- Job: hold the fixed pivot of a 360 mm guide rod in a gait trainer, away from the plate that carries the leg drive.
- Plate: 12 thick, with a bore of 16. An M12 screw reaches it from behind, through a 30 mm frame tube.
- Pivot: a shoulder screw with an M8 thread 13 long. Its shoulder must seat 85.8 from the plate's face. A bush flange of 18 diameter runs against the same face.
- Load: 1.06 kN across the stud, 92 from the plate, reversing up to 60 times a minute. The rod must stay parallel to a lever beside it, so the pivot should hardly give.
- The rod swings 25 degrees close to the free end.
- 300 a year.

Stiffness sets the size here, not strength. The moment at the plate is 1.06 × 92 = 98 N m, and on a foot of 32 that is only about 30 MPa.

The stud keeps its 32 for the first 45.8, where the bending is greatest. It then tapers over 20 to a neck of 22, which saves about 0.1 kg. The rod doesn't need the neck for its swing, as it lies wholly beyond the end face, held off by the bush's flange. The end is chamfered to a face of 20, still larger than the 18 mm flange that runs on it.

A pilot of 16 x 10 centres the stud in the plate, and an M12 thread 30 deep draws the foot tight. The free end has an M8 thread 18 deep, so the screw's 13 never reach the bottom and its shoulder seats properly.

All of it is turned from 42CrMo4 bar, which gives the M8 thread a good reserve under a reversing load. Blackening changes no fits.

The part in FreeCAD (millimetres):

```python
"""Rod stud."""

import FreeCAD as App
import Part
from FreeCAD import Vector

SIDE_TUBE = (30, 80, 4, 6)
PLATE = 10
PIVOT_FIT = 0.04
LINK_X = 245
LEG_X = 115
PIN_L = 12.2
PIN_THREAD = 8
DRIVE_T = 12
PILOT_D, PILOT_L, AXLE_THREADS, STUD_THREAD = 16, 10, (20, 30), 18
DRIVE_X = LINK_X - SIDE_TUBE[0] / 2 - DRIVE_T


def half_section(profile):
    """The (r, z) section of a turned piece."""
    points = [Vector(r, 0, z) for r, z in profile]
    return Part.Face(Part.makePolygon(points + points[:1]))


STUD_L = DRIVE_X - LEG_X - PLATE / 2 - PIN_L


def pilot(d):
    """The end of a profile: a pilot below z = 0, which locates in the drive plate."""
    r = (d - PIVOT_FIT) / 2
    return [(0, -PILOT_L), (r - 0.5, -PILOT_L), (r, 0.5 - PILOT_L), (r, 0)]


def make_rod_stud():
    section = half_section(pilot(PILOT_D) + [(16, 0), (16, STUD_L - 40), (11, STUD_L - 20), (11, STUD_L - 1), (10, STUD_L), (0, STUD_L)])
    stud = section.revolve(Vector(0, 0, 0), Vector(0, 0, 1), 360)
    for z, d, depth, direction in ((STUD_L, PIN_THREAD, STUD_THREAD, -1), (-PILOT_L, 12, AXLE_THREADS[1], 1)):
        stud = stud.cut(Part.makeCylinder(d / 2, depth, Vector(0, 0, z), Vector(0, 0, direction)))
    return stud


result = make_rod_stud()
Part.show(result)
```
